Please design the middle gear of a small wheel drive. It takes the motion from a ten-tooth pinion and passes it to the output gear, each time at 4:1.

Heights are along the axes, from the middle of the housing.
- Driving pinion: 10 teeth, module 0.4, shifted out by 0.35, axis 10 mm away, from -2.6 to 0.9 mm.
- Output gear: 40 teeth, module 0.5, shifted in by 0.35, axis 12.5 mm away on the other side, from 0.9 to 4.2 mm. Below it a shaft of 7.6 mm diameter continues, with a 13 mm magnet whose top is at -1.8 mm.

The gear turns on a fixed steel pin of 1.5 mm, between two bosses 3.6 mm across that end at -1.45 and 4.35 mm. Pressure angle 20 degrees.

With the wheel blocked, the output gets 0.18 N m. Free speed here is about 735 rpm. Greased for life; 400,000 a year.

Both ratios fix the teeth: a wheel of 40 at module 0.4, and a pinion of 10 at module 0.5 above it. The pinion is shifted out by 0.35 module for a thicker root and the wheel in by as much, so both centre distances stay standard.

The wheel lies from -1.3 to 0.5 mm, between magnet and output gear. Its tip radius of 8.24 mm passes the output's shaft by about 0.5 mm. The pinion runs on to 4.2 mm and meets the output gear's full width.

Blocked, 0.18 N m on the output's 10 mm radius makes 18 N. When one tooth takes it at the tip, 14.6 N acts across the tooth, which is 3.3 mm wide. With sharp corners, the root would be 0.76 mm thick, 1.03 mm below that force. That makes 47 MPa, and such a notch can raise the stress there by half, to about 70 MPa, while moulded acetal yields at about 65 MPa. So the root's corners have a radius of 0.15 mm, which ends just below the output gear's tips. It leaves the tooth 0.81 mm thick at its narrowest, 0.97 mm below the force. That is 39 MPa, or about 55 MPa with the 40% that a corner of this radius still adds, which the acetal can take. Acetal also slides well on steel, so the 1.58 mm bore needs no bush.

Each end has 0.15 mm of float. The gate breaks off in a well 0.5 mm deep in the wheel's face, outside the boss, so that no stub rubs.

CAD program (CadQuery, mm):

```python
"""Compound gear."""

import math
import cadquery as cq

PLAY = 0.1  # the gate's stub stays at least this far below the face
DRAFT = 0.6
LEAN = math.tan(math.radians(DRAFT))
LEAD_IN = 0.3
GATE_WELL_D, GATE_WELL_H, GATE_STUB_D = 2.8, 0.5, 1.4  # each gear's gate breaks off in a well, below its face
PRESSURE_ANGLE, SHIFT, BACKLASH = 20, 0.35, 0.05  # pinions are shifted out and wheels in; backlash comes off every tooth
FINE_M, OUTPUT_M = 0.4, 0.5
PINION_TEETH = 10
WHEEL_TEETH = 40
ROOT_R = 0.15  # in the pinion's root corners: sharp ones could yield with the wheel blocked
GEAR_BORE = 1.58  # precision moulded, to 0.02: with all play taken up, both spur stages keep a contact ratio over 1.1
GEAR_GATE_X = 4
WHEEL_Z, OUTPUT_Z = (-1.3, 0.5), (0.9, 4.2)  # the levels of the two spur stages


def turned(*profile):
    """The solid that a closed line of (radius, z) makes about Z."""
    return cq.Workplane("XZ").polyline(profile).close().revolve(360, (0, 0, 0), (0, 1, 0))


def post(d, z0, z1):
    """A boss or cored hole that is d across at z0 and narrows by the draft toward z1."""
    return turned((0, z0), (d / 2, z0), (d / 2 - LEAN * abs(z1 - z0), z1), (0, z1))


def gate_well(x, z, way):
    """A well that runs into the face z along way, with the longest stub that its gate may leave."""
    well = post(GATE_WELL_D, z, z + way * GATE_WELL_H)
    stub = post(GATE_STUB_D, z + way * GATE_WELL_H, z + way * PLAY)
    return well.cut(stub).translate((x, 0, 0))


def involute(angle):
    return math.tan(angle) - angle


def tooth_angle(module, teeth, shift, radius):
    """Half the angle that a tooth takes up at that radius."""
    alpha, pitch = math.radians(PRESSURE_ANGLE), module * teeth / 2
    thick = module * (math.pi / 2 + 2 * shift * math.tan(alpha)) - BACKLASH
    return thick / (2 * pitch) + involute(alpha) - involute(math.acos(min(1, pitch * math.cos(alpha) / radius)))


def gear_radii(module, teeth, shift):
    """Root and tip."""
    return module * (teeth / 2 + shift - 1.25), module * (teeth / 2 + shift + 0.95)


def spur(module, teeth, shift, z0, z1):
    """An involute gear from z0 to z1 with a tooth on +X."""
    root, tip = gear_radii(module, teeth, shift)
    start = max(root, module * teeth / 2 * math.cos(math.radians(PRESSURE_ANGLE)))
    middle = (start + tip) / 2
    foot, waist, crest = [tooth_angle(module, teeth, shift, r) for r in (start, middle, tip)]
    step = math.tau / teeth

    def at(r, a):
        return r * math.cos(a), r * math.sin(a)

    outline = cq.Workplane("XY", origin=(0, 0, z0)).moveTo(*at(start, -foot))
    for k in range(teeth):
        a = k * step
        outline = (
            outline.threePointArc(at(middle, a - waist), at(tip, a - crest))
            .lineTo(*at(tip, a + crest))
            .threePointArc(at(middle, a + waist), at(start, a + foot))
        )
        if start > root:
            outline = outline.lineTo(*at(root, a + foot)).lineTo(*at(root, a + step - foot))
        if k < teeth - 1:
            outline = outline.lineTo(*at(start, a + step - foot))
    solid = outline.close().extrude(z1 - z0)
    if shift > 0:  # a pinion's root corners are rounded, below the tips of the gear that it drives
        solid = (
            solid.edges("|Z")
            .filter(lambda e: math.hypot(e.Center().x, e.Center().y) < (root + start) / 2)
            .fillet(ROOT_R)
        )
    return solid


wheel = spur(FINE_M, WHEEL_TEETH, -SHIFT, *WHEEL_Z)
pinion = spur(OUTPUT_M, PINION_TEETH, SHIFT, WHEEL_Z[1], OUTPUT_Z[1])

result = (
    wheel.union(pinion)
    .faces(">Z")
    .workplane(origin=(0, 0, 0))
    .cskHole(GEAR_BORE, GEAR_BORE + 2 * LEAD_IN, 90)
    .cut(gate_well(GEAR_GATE_X, WHEEL_Z[0], 1))
)
```
